Two nuts in the hollow rod of a robotic hand's actuator turn the motion of a screw into a pull. They are set against each other to take out play.

- Screw: M3 x 0.5, stainless steel, greased.
- Rod: 7.95 mm outside, with a keyway whose floor lies 3.3 mm from the axis. The nuts lie under this keyway.
- Both nuts together have 5 mm of the rod's length.
- Each must be adjustable along the rod in fine steps, then locked for good.
- Worst load: 297 N, which one nut of the pair carries alone.
- The screw is the dearer part to change, so wear should fall on the nut.
- Fourteen per hand, 4,200 a year.

Phosphor bronze runs well on stainless steel and wears first. Both threads are turned in one chucking, so they share an axis.

The outside carries M5 x 0.8. That leaves 0.8 mm of rod under the keyway and about 0.5 mm of bronze between the roots of the two threads. The coarser outer thread also does the adjusting. One turn moves the nut 0.8 mm in the rod but 0.5 mm along the screw, so the play changes by 0.3 mm a turn. The second nut is turned until the pair bears on opposite flanks, then both are fixed with threadlocker. With plain faces the nut can't be turned in the rod: its outside is buried and the screw fills its bore. So a slot 0.8 mm wide and 0.5 mm deep runs across the face opposite the bevel, for a two-pronged tubular driver, 4 mm outside, that passes over the screw.

Each nut is 2.1 mm long. Two of 2.4 mm would go into 5 mm with 0.2 mm between them, but their threads don't let them sit like that, as shown below. At 2.4 mm a nut would have 4.8 turns on the screw, or about 11 mm² of flank; 297 N would give 27 MPa at the drive's limit, or 28 MPa once the driver's slot has taken 4% of the flank. A small bevel at one end starts it in the rod.

The two threads must start at the same angle to each other on every nut. A pair then meets the screw's thread 2.67 mm apart, so with nuts of 2.4 mm it would take 5.07 mm and miss its 5 mm. Turning the second nut inward to take out the play brings the two closer, by 2.67 times the play on the screw and 1.67 times that in the rod. With common 6H/6g threads these are up to 0.11 and 0.14 mm, which makes 0.53 mm, but the gap would be only 0.27 mm: the nuts could meet before the play is gone. At 2.1 mm the pair takes at most 4.77 mm and has a gap of 0.57 mm to close. The price is pressure: 4.2 turns, less the driver's slot, leave 9.3 mm² of flank, and 297 N gives 32 MPa. With chance starts the gap could reach 1.3 mm, and the pair would outgrow its 5 mm.

CAD program (build123d, mm):

```python
"""Drive nut. Screwed into its rod."""

import math
from build123d import *

LEAD_IN = 0.3
LEAD_D = 3
NUT_D = 5
NUT_X = (54.5, 59.5)
NUT_L = 2.1
SLOT_W, SLOT_DEPTH = 0.8, 0.5  # for the two-pronged driver


def outline(*points):
    """A face through (x, y) or (x, y, corner radius)."""
    spots, edges, ends = [Vector(*p[:2]) for p in points], [], []
    for k, p in enumerate(points):
        at = spots[k]
        a, b = (spots[k - 1] - at).normalized(), (spots[(k + 1) % len(spots)] - at).normalized()
        if len(p) == 2:
            ends.append((at, None, at))
            continue
        half = math.acos(a.dot(b)) / 2
        ends.append((at + a * (p[2] / math.tan(half)), at + (a + b).normalized() * (p[2] / math.sin(half) - p[2]), at + b * (p[2] / math.tan(half))))
    for k, (first, middle, last) in enumerate(ends):
        if (first - ends[k - 1][2]).length > 1e-6:
            edges.append(Edge.make_line(ends[k - 1][2], first))
        if middle is not None:
            edges.append(Edge.make_three_point_arc(first, middle, last))
    face = Face(Wire(edges))
    return face if face.normal_at().Z > 0 else -face


def turned(*points, mode=Mode.ADD):
    """Revolves a profile of (x, diameter) about x."""
    return revolve(outline(*[(x, d / 2) for x, d in points]), Axis.X, mode=mode)


x0, x1 = NUT_X[0], NUT_X[0] + NUT_L
with BuildPart() as part:
    turned((x0, LEAD_D), (x0, NUT_D), (x1 - LEAD_IN, NUT_D), (x1, NUT_D - 2 * LEAD_IN), (x1, LEAD_D))
    with Locations((x0, 0, 0)):
        Box(2 * SLOT_DEPTH, 2 * NUT_D, SLOT_W, mode=Mode.SUBTRACT)  # half of it lies in the nut

result = part.part
```
